- Lower half of a camera quadcopter's body; it carries everything else. 50,000 a year.
- Heights are from the ground; u runs from the centre along four diagonal arms.
- Upper half: joint at 139; 55 mm from centre at nose, tail and sides, 12.3 half-width at u 158, radius 21.5 round rotor axes at u 205. Its screw points: u 62, ±16; u 111, ±9.
- Drives: seated at 140, on three points 16.5 from the rotor axis (0°, ±118°). A 25 mm gear and, 14.4 inboard, a 20 mm motor pass through.
- Pod covers: joint at 131; screws 17.5 from the rotor axis (±73°) pass through into the upper half.
- Legs: spigots 14 × 10 × 13, u 63, shoulder at 111.
- Lamp lenses: 26 × 7, u 141; their boards' screws 36 apart along the arm, seated at 137.
- Battery: 34.5 × 82 × 19, from the tail; tray above at 122, its four screws 46 apart across and 38 lengthwise.
- Door: 2 mm pin, 61.4 behind centre, height 98.3; latch 10 wide, with a barb 58 behind centre that rises 1 above 135.
- Camera bracket: at 100, screws 46 apart; a 4.1 mm locating hole 7.5 ahead of centre.
- Nose switch: oval surround, 25.1 × 16.1 at its back, centred at 129.5, with ears 30 across and 1.4 thick; behind it a board 35 × 20 × 1.2 on edge, from 120 up, its front 43.7 ahead of centre.
- Loads: 100 N landing, 40 N rearward on the nose switch.

So many seats at different heights, 50,000 times a year, call for one injection moulding. ABS is tough enough for landings and takes thread-forming screws. The mould parts on the joint, so most bosses and ribs draw straight up; slides form the nose window, tail doorway and hinge holes.

The skin is 1.4 mm thick on the floor and along the bottom of the arms; up the flanks it thickens, and from halfway up to the joint it is 2.4 to 2.7 mm. The ribs are 1.1 mm at their edges. A lip 1 mm high and 0.9 mm thick locates the upper half. Screw wells run up from below, so no head shows on top.

Each leg socket is only 0.15 mm larger than its spigot, and the screw draws the spigot against a seat at its end. The battery bay is 36 mm wide, with a flat floor that runs out through the doorway without a step. Its walls also support the tray, and webs from them brace the switch board's posts against the 40 N push. Slanted slots under the arms let air through.

The model, in build123d:

```python
"""Lower shell."""

import math
from bisect import bisect
from build123d import *

REACH = 205  # centre to rotor axis
ARMS = (315, 45, 135, 225)  # front left, rear left, rear right, front right
SEAM = 139  # where the shells meet
BELLY = 100
WALL = 1.4
DRAFT = 0.6  # ribs, bosses and bores
RIM_DRAFT = 3  # textured skin
RIB = 1.1
LIP, LIP_INSET, LIP_WALL = 1, 1.6, 0.9
DECK = SEAM + LIP  # the bosses of both shells meet here
POD_R = 21.5
RIM = [(39, 39), (46, 32.7), (55, 27), (66, 22), (80, 18), (100, 15.2), (120, 13.5), (140, 12.5), (158, 12.3), (170, 13.2), (181, 15.8), (191, 19.3), (198, 21), (REACH, POD_R)]  # u, v
FAN = [(39, 0), (43, 1.5), (48, 8), (55, 22), (66, 46), (80, 72), (100, 98), (120, 120), (160, 160), (180, 183), (195, 200), (REACH, REACH)]  # a section's u at the rim and at the crest
RIDGE = [(0, 165, 0.35, 0.5, 0), (30, 164.5, 0.35, 0.5, 0.03), (65, 162.5, 0.42, 0.52, 0.17), (95, 159.5, 0.45, 0.55, 0.24), (130, 155.5, 0.45, 0.55, 0.27),
         (158, 153.5, 0.45, 0.55, 0.27), (172, 155.5, 0.45, 0.58, 0.24), (184, 161, 0.45, 0.63, 0.18), (194, 166.5, 0.44, 0.68, 0.13), (REACH, 170.5, 0.43, 0.7, 0.1)]
KEEL = [(0, 80, 0.22, 0.62, 0), (25, 86, 0.22, 0.58, 0), (43, 100, 0.25, 0.5, 0), (53, 111.5, 0.3, 0.45, 0), (72, 120.5, 0.35, 0.45, 0), (95, 125, 0.4, 0.5, 0),
        (130, 128.5, 0.45, 0.55, 0), (158, 130, 0.45, 0.55, 0), (176, 131.5, 0.5, 0.65, 0), (REACH, 131.5, 0.6, 0.8, 0)]
STATIONS = 36  # sections along half an arm
VENTS, VENT_PITCH, VENT_WIDTH, VENT_LENGTH, VENT_SLANT, VENT_CLOSING = 4, 6, 2.3, 6, 124, 0.75
KEEL_VENT = (76, 11.6)
PILOT, CLEAR, BOSS, WELL, SEAT = 1.6, 2.3, 4.6, 4.8, 1.5
SHELL_SCREWS = [(62, 16, 150), (111, 9, 148)]  # u, v, top of the pilot
ARM_RIBS = [(62, 154, 128), (111, 150, 136)]  # u, edge of the upper rib, edge of the lower rib
NECK_RIB, WIRE_WAY = 168, 7
POD_SCREW_R = 17.5
POD_SCREWS = (73, -73)
CUP_TOP = 131
CUP_R = 15.5
CUP_NOSE_R = 13.5
CUP_NOSE = 12.5
CUP_WALL = 1.2
CUP_DRAFT = 4
CUP_LIP = 1.5
FRAME_EAR_R = 16.5
FRAME_EARS = (0, 118, -118)
LEG = [(9, 116, 127, 4.6), (20, 112.8, 124, 5), (40, 105.3, 116.5, 5.6), (60, 94.7, 107.3, 6.1), (76, 82, 97.5, 6.4), (87, 69, 90, 6.6),
       (93, 61, 86, 6.7), (99, 56.5, 82, 6.75), (105, 54.8, 77.5, 6.8), (111, 54, 72, 6.85)]
LEG_TOP = LEG[-1][0]
SPIGOT_U = 63
LEG_SPIGOT = (14, 10, 13)
SPIGOT_CORNER = 3
SPIGOT_PLAY = 0.15
LAMP_U = 141
LENS = (26, 7)
LENS_BOTTOM = 128
LENS_SEAT = 136
LENS_FLANGE = 1
LAMP_SCREWS = 36
LAMP_Z = LENS_SEAT + LENS_FLANGE
NOSE_Z = 129.5
NOSE_FRONT = -58.5
NOSE = (12.3, 7.8)
SWITCH_BOARD_Y, SWITCH_BOARD, SWITCH_BOARD_Z = -43.7, (35, 20, 1.2), 120
NOSE_LENGTH = SWITCH_BOARD_Y - NOSE_FRONT
NOSE_EAR = (15, 7, 1.4)
PACK_FRONT = -28
PACK_Z = BELLY + WALL
BAY_HALF, BAY_TOP, BAY_BACK = 18, 122, 51.5  # the roof leaves the cells 8% to swell
TAIL, TAIL_HALF, DOORWAY_TOP = 60, 20, 135
HINGE_Y = TAIL + WALL
HINGE_Z = 98.3
HINGE_R = 2.3
HINGE_PIN = (2, 30)
LUG = (12.2, 15)
LATCH_WIDTH = 10
LATCH_WINDOW = (55.4, 58.3)
BASE_SCREWS = [(x, y) for x in (-23, 23) for y in (-19, 19)]
HANGER_SCREWS = 46
HANGER_PEG = (-7.5, 4)
TOP = (Align.CENTER, Align.CENTER, Align.MAX)


def slope(degrees):
    return math.tan(math.radians(degrees))


def polar(radius, degrees, u=0):
    return u + radius * math.cos(math.radians(degrees)), radius * math.sin(math.radians(degrees))


def level(z, toward=1):
    return Plane((0, 0, z), x_dir=(1, 0, 0), z_dir=(0, 0, math.copysign(1, toward)))


def taper(length, width, tip, root, corner=0.0, angle=DRAFT):
    """A rib, pad or core along z, of that size at its tip and drafted toward its root."""
    with BuildPart() as feature:
        with BuildSketch(level(tip, root - tip)):
            if 2 * corner == width:
                SlotOverall(length, width)
            elif corner:
                RectangleRounded(length, width, corner)
            else:
                Rectangle(length, width)
        extrude(amount=abs(root - tip))
        draft(feature.faces().sort_by(Axis.Z)[1:-1], level(tip, tip - root), angle)
    return feature.part


def post(d, tip, root, angle=DRAFT):
    """A boss or core pin along z, of diameter d at its tip."""
    return Solid.make_cone(d / 2 + abs(tip - root) * slope(angle), d / 2, abs(tip - root), level(root, tip - root))


def pilot(mouth, floor, d=PILOT, lead=0.3, angle=DRAFT):
    """A cored hole of diameter d at its mouth, which has a lead-in."""
    way = math.copysign(1, floor - mouth)
    with BuildPart() as hole:
        with BuildSketch(Plane.XZ):
            Polygon((0, mouth), (d / 2 + lead, mouth), (d / 2, mouth + way * lead), (d / 2 - (abs(floor - mouth) - lead) * slope(angle), floor), (0, floor), align=None)
        revolve()
    return hole.part


def eased(rows, x):
    """The row at x, on smooth curves through the table that never overshoot it."""
    steps = [b[0] - a[0] for a, b in zip(rows, rows[1:])]
    rates = [[(v - u) / h for u, v in zip(a, b)] for a, b, h in zip(rows, rows[1:], steps)]
    inner = [[2 * p * q / (p + q) if p * q > 0 else 0 for p, q in zip(a, b)] for a, b in zip(rates, rates[1:])]
    slopes = [[r / 2 for r in rates[0]], *inner, [r / 2 for r in rates[-1]]]
    k = min(max(bisect([r[0] for r in rows], x) - 1, 0), len(steps) - 1)
    t, h = (x - rows[k][0]) / steps[k], steps[k]
    return [(1 + 2 * t) * (1 - t) ** 2 * a + t * (1 - t) ** 2 * h * p + t * t * (3 - 2 * t) * b + t * t * (t - 1) * h * q
            for a, b, p, q in zip(rows[k], rows[k + 1], slopes[k], slopes[k + 1])][1:]


def arm_body(crest, wall=0.0, inset=None, rim_z=SEAM):
    """A quarter of the X, from the centre to a pod and from the rim to a crest; with wall, the room inside it. Its sides are lofted, its end revolved."""
    rim, sections = Edge.make_spline(RIM, [(1, -1), (1, 0)]), []
    for k in range(STATIONS + 1):
        place, outward = rim @ (k / STATIONS), (rim % (k / STATIONS)).cross(Vector(0, 0, -1))
        u, = eased(FAN, place.X)
        top, upright, crown, fall = eased(crest, u)
        rise = (eased(crest, min(u + 2, REACH))[0] - eased(crest, max(u - 2, 0))[0]) / 4
        top -= math.copysign(wall * math.hypot(1, rise, 2 * fall), top - SEAM)
        foot, peak, high = place - outward * (inset or wall) + Vector(0, 0, rim_z), Vector(u, 0, top), top - rim_z
        run = Vector(foot.X - u, foot.Y, 0)
        flank = foot + Vector(0, 0, upright * high) - run.normalized() * abs(upright * high) * slope(RIM_DRAFT)
        sections.append(Edge.make_bezier(foot, flank, peak + run * crown - Vector(0, 0, fall * high), peak))
    side = Shell.make_loft([Wire([s]) for s in sections]).faces()[0]
    waist, centre = sections[0], Vector(0, 0, rim_z)
    mitre = Face(Wire([waist, Edge.make_line(waist @ 1, centre), Edge.make_line(centre, waist @ 0)]))
    skin = Shell([side, mitre, side.mirror(Plane.XZ), mitre.mirror(Plane.XZ), Face.revolve(sections[-1], -180, Axis((REACH, 0, 0), (0, 0, 1)))])
    outline = Wire([e for e in skin.edges() if e.length > 1 and abs((e @ 0.5).Z - rim_z) < 0.001])
    return Solid(Shell([*skin.faces(), Face(outline)])).fix()


def cross(arm):
    """Four like quarters, joined on their mitres."""
    mitred = lambda face: all(abs(v.X - abs(v.Y)) < 0.001 for v in face.vertices())
    faces = [face for face in arm.faces() if not mitred(face)]
    return Solid(Shell([face.moved(Rot(0, 0, a)) for a in ARMS for face in faces])).fix()


def core_of(crest, depth):
    """The whole X, less that depth of its skin: ribs and bosses are trimmed to it."""
    return cross(arm_body(crest, depth, rim_z=SEAM + math.copysign(0.2, SEAM - crest[0][1])))


def gills(first, tip, root):
    """Four slanted slots in each flank of an arm."""
    with BuildPart() as slots:
        with Locations(*[Location((first[0] + k * VENT_PITCH, s * (first[1] - k * VENT_CLOSING)), s * VENT_SLANT) for k in range(VENTS) for s in (1, -1)]):
            add(taper(VENT_LENGTH - 0.4, VENT_WIDTH - 0.4, tip, root, 0.6, 1.5))
    return slots.part


def egg(inset=0.0, nose_inset=None):
    """The plan of a pod cup, round the rotor axis."""
    r, nose = CUP_R - inset, CUP_NOSE_R - (nose_inset or inset)
    side = 90 + math.degrees(math.asin((r - nose) / CUP_NOSE))
    with BuildSketch() as plan:
        with BuildLine():
            front = ThreePointArc(polar(r, -side), (r, 0), polar(r, side))
            back = ThreePointArc(polar(nose, side, -CUP_NOSE), (-CUP_NOSE - nose, 0), polar(nose, -side, -CUP_NOSE))
            Line(front @ 1, back @ 0)
            Line(back @ 1, front @ 0)
        make_face()
    return plan.sketch


def pod_opening():
    """The way through the lower shell for a drive's gear and motor."""
    with BuildPart() as opening:
        with BuildSketch(level(DECK + 0.2, -1)):
            with Locations((REACH, 0)):
                add(egg(2.22, 1.07))
        extrude(amount=DECK - CUP_TOP + CUP_LIP + 0.7, taper=DRAFT)
    return opening.part


def bay_room():
    """The battery bay from its floor up, and the pilots round it."""
    with BuildPart() as bay:
        with Locations((0, (PACK_FRONT - 0.1 + BAY_BACK) / 2)):
            add(taper(2 * BAY_HALF, BAY_BACK - PACK_FRONT + 0.1, PACK_Z, SEAM - 2, 0.5))
        with Locations(*BASE_SCREWS):
            add(pilot(BAY_TOP, BAY_TOP - 7.5))
    return bay.part


def doorway():
    """The opening in the tail. It widens outward, and its sill runs into the bay's floor without a step."""
    with BuildPart() as opening:
        with Locations(Plane.XZ):
            with Locations((0, (PACK_Z + DOORWAY_TOP) / 2)):
                add(taper(2 * BAY_HALF, DOORWAY_TOP - PACK_Z, -BAY_BACK, -TAIL - 1))
    return opening.part


def latch_window():
    with BuildPart() as window:
        with Locations((0, sum(LATCH_WINDOW) / 2)):
            add(taper(LATCH_WIDTH + 1, LATCH_WINDOW[1] - LATCH_WINDOW[0], DOORWAY_TOP, SEAM))
    return window.part


def lower_pockets():
    """What is cored into one arm of the lower shell from outside."""
    length, width, depth = LEG_SPIGOT
    with BuildPart() as pockets:
        add(gills(KEEL_VENT, SEAM - 1.5, LEG_TOP + 4))
        for u, v, _ in SHELL_SCREWS:
            with Locations((u, v), (u, -v)):
                add(post(WELL, DECK - SEAT, LEG_TOP + 3))
        with Locations((SPIGOT_U, 0)):
            add(taper(length + SPIGOT_PLAY, width + SPIGOT_PLAY, LEG_TOP + depth + 0.25, LEG_TOP - 1, SPIGOT_CORNER))
            add(post(BOSS, LEG_TOP + depth, LEG_TOP + depth + 1), mode=Mode.SUBTRACT)  # the spigot is drawn against this seat
            add(taper(length + 0.3, width + 0.3, LEG_TOP + 0.7, LEG_TOP - 0.2, SPIGOT_CORNER, 35))
            add(pilot(LEG_TOP + depth, LEG_TOP + depth + 7.2))
        with Locations(*[polar(POD_SCREW_R, a, REACH) for a in POD_SCREWS]):
            add(post(CLEAR, DECK, CUP_TOP - 1))
    return pockets.part


def lower_holes():
    """What is cored into one arm of the lower shell from inside."""
    with BuildPart() as holes:
        add(pod_opening())
        with Locations(*[(u, s * v, DECK) for u, v, _ in SHELL_SCREWS for s in (1, -1)]):
            Cylinder(CLEAR / 2, SEAT, align=TOP)
        with Locations(*[polar(FRAME_EAR_R, a, REACH) for a in FRAME_EARS]):
            add(pilot(DECK, DECK - 5.3))
        with Locations((LAMP_U, 0)):
            add(taper(*LENS, LENS_BOTTOM - 2, LENS_SEAT + 0.5, LENS[1] / 2))
            with GridLocations(LAMP_SCREWS, 0, 2, 1):
                add(pilot(LAMP_Z, LAMP_Z - 5.6))
    return holes.part


def lower_outside():
    """One arm of the lower shell before it is hollowed."""
    with BuildPart() as pads:  # the leg's pad, the cup's collar and its screw bosses
        with Locations((SPIGOT_U, 0)):
            add(taper(LEG[-1][2] - LEG[-1][1], 2 * LEG[-1][3] - 0.4, LEG_TOP, SEAM - 10, 4.5, 4))
        with BuildSketch(level(SEAM - 2, -1)):
            with Locations((REACH, 0)):
                add(egg(-(SEAM - 2 - CUP_TOP) * slope(CUP_DRAFT)))
        extrude(amount=SEAM - 2 - CUP_TOP, taper=CUP_DRAFT)
        with Locations(*[Location(polar(POD_SCREW_R - 1.5, a, REACH), a) for a in POD_SCREWS]):
            add(taper(BOSS + 3, BOSS, CUP_TOP, SEAM - 0.5, BOSS / 2, 2))
        with BuildSketch(level(CUP_TOP, -1)):
            with Locations((REACH, 0)):
                Circle(CUP_R - CUP_WALL - 0.15)
                Rectangle(2 * CUP_R, 2 * CUP_R, align=(Align.MIN, Align.CENTER), mode=Mode.INTERSECT)
        extrude(amount=CUP_LIP, taper=CUP_DRAFT + 2)
    with BuildPart() as arm:
        add(arm_body(KEEL))
        split(bisect_by=level(BELLY))
        extrude(arm_body(RIDGE, LIP_INSET).faces().sort_by(Axis.Z)[0], LIP, dir=(0, 0, 1))
        add(pads.part)
    return arm.part


def lower_room():
    """The room inside one arm of the lower shell."""
    length, width, depth = LEG_SPIGOT
    floor = BELLY - 2
    with BuildPart() as fittings:  # bosses and ribs
        for u, v, _ in SHELL_SCREWS:
            with Locations((u, v), (u, -v)):
                add(post(WELL + 2.4, DECK + 1, floor))
        for u, _, edge in ARM_RIBS:
            with Locations((u, 0)):
                add(taper(RIB, 32, edge, floor))
        with Locations(*[(NECK_RIB, s * (WIRE_WAY / 2 + 6)) for s in (1, -1)]):
            add(taper(RIB, 12, DECK + 1, LEG_TOP))
        with Locations((SPIGOT_U, 0)):
            add(taper(length + 3.4, width + 3.4, LEG_TOP + depth + WALL + 0.25, floor, SPIGOT_CORNER + 1.6))
            add(post(BOSS, LEG_TOP + depth + 8.4, floor))
        with Locations((LAMP_U, 0)):
            add(taper(LENS[0] + 2.6, LENS[1] + 2.6, LENS_SEAT, LEG_TOP, LENS[1] / 2 + 1.3))
            with GridLocations(LAMP_SCREWS, 0, 2, 1):
                add(post(BOSS, LAMP_Z, LEG_TOP))
        with Locations(*[Location(polar(POD_SCREW_R + 2, a, REACH), a) for a in POD_SCREWS], *[Location(polar(FRAME_EAR_R + 2, a, REACH), a) for a in FRAME_EARS]):
            add(taper(BOSS + 4, BOSS, DECK + 1, CUP_TOP - 2, BOSS / 2))
    with BuildPart() as room:
        add(arm_body(KEEL, WALL, LIP_INSET + LIP_WALL, DECK + 0.3))
        split(bisect_by=level(BELLY + WALL))
        add(fittings.part, mode=Mode.SUBTRACT)
    return room.part


def hull_fittings():
    """What the middle of the lower shell has beyond its skin."""
    floor = BELLY + WALL / 2
    with BuildPart() as fittings:  # walls of the bay, bosses and the switch board's guides
        with Locations((0, (PACK_FRONT + BAY_BACK) / 2)):
            add(taper(2 * BAY_HALF + 2.6, BAY_BACK - PACK_FRONT + 2.8, BAY_TOP, floor))
        for x, y, top in (*[(x, y, BAY_TOP) for x, y in BASE_SCREWS], *[(s * HANGER_SCREWS / 2, 0, BELLY + 8.5) for s in (1, -1)]):
            with Locations((x, y)):
                add(post(BOSS - 0.4, top, floor))
            with Locations((x - math.copysign(3, x), y)):
                add(taper(4, RIB, top - 0.5, floor))
        add(switch_guides())
    with BuildPart() as additions:
        with Locations((0, TAIL - 15)):  # the bay's tail
            add(taper(2 * TAIL_HALF, 32, BELLY, SEAM, 0, 1))
        add(core_of(KEEL, WALL / 2), mode=Mode.SUBTRACT)
        add(fittings.part & core_of(KEEL, WALL / 3))
        split(bisect_by=Plane.XZ.offset(-TAIL))
        for s in (1, -1):  # hinge lugs
            with BuildSketch(Plane.YZ.offset(s * LUG[0])):
                with BuildLine():
                    Polyline((HINGE_Y, HINGE_Z + HINGE_R), (TAIL - 7, HINGE_Z + HINGE_R), (HINGE_Y - HINGE_R, HINGE_Z - HINGE_R), (HINGE_Y, HINGE_Z - HINGE_R))
                    ThreePointArc((HINGE_Y, HINGE_Z - HINGE_R), (HINGE_Y + HINGE_R, HINGE_Z), (HINGE_Y, HINGE_Z + HINGE_R))
                make_face()
                with Locations((HINGE_Y, HINGE_Z)):
                    Circle(HINGE_PIN[0] / 2 + 0.025, mode=Mode.SUBTRACT)
            extrude(amount=s * (LUG[1] - LUG[0]), dir=(1, 0, 0))
        with Locations((0, HANGER_PEG[0])):  # it locates the camera hanger
            add(post(HANGER_PEG[1] - 0.2, HINGE_Z - HINGE_R, floor, 1))
    return additions.part


def hanger_pilots():
    with BuildPart() as pilots:
        with GridLocations(HANGER_SCREWS, 0, 2, 1):
            add(pilot(BELLY, BELLY + 7.2))
    return pilots.part


def nose_window():
    with BuildPart() as window:
        with BuildSketch(Plane.XZ.offset(-SWITCH_BOARD_Y + NOSE_EAR[2] + 0.2)):
            with Locations((0, NOSE_Z)):
                Ellipse(NOSE[0] + 0.3, NOSE[1] + 0.3)
        extrude(amount=NOSE_LENGTH + 5)
    return window.part


def switch_guides():
    """Two grooved posts: the surround's ears bear on their front cheeks, and the switch board drops in behind."""
    half, thick, top, root = SWITCH_BOARD[0] / 2, SWITCH_BOARD[2], SEAM - 2, BELLY + WALL / 2
    lean = (top - SWITCH_BOARD_Z) * slope(DRAFT)
    front, back = SWITCH_BOARD_Y - NOSE_EAR[2] - lean, SWITCH_BOARD_Y + thick + lean
    with BuildPart() as guides:
        with Locations((half - 1.3, front - RIB / 2)):
            add(taper(5.4, RIB, top, root))
        with Locations((half + 0.35 + RIB / 2, (front + back) / 2)):
            add(taper(RIB, back - front + 1.6, top, root))
        with Locations((half - 0.1, back + RIB / 2 + 0.05)):
            add(taper(3, RIB, top, root))
        with Locations((half - 0.4, (front + back) / 2)):
            add(taper(2, back - front + 1, SWITCH_BOARD_Z, root))
        with Locations((half, (back + PACK_FRONT) / 2)):  # a web to the bay's wall takes the finger's push
            add(taper(RIB, PACK_FRONT - back - 1.2, BAY_TOP - 0.3, root))
        mirror(about=Plane.YZ)
    return guides.part


with BuildPart() as arm:
    add(lower_outside())
    add(lower_room(), mode=Mode.SUBTRACT)
    add(lower_pockets(), mode=Mode.SUBTRACT)
    add(lower_holes(), mode=Mode.SUBTRACT)
with BuildPart() as shell:
    add(cross(arm.part))
    add(hull_fittings())
    add(bay_room(), mode=Mode.SUBTRACT)
    add(doorway(), mode=Mode.SUBTRACT)
    add([hanger_pilots(), nose_window(), latch_window()], mode=Mode.SUBTRACT)

result = shell.part
```
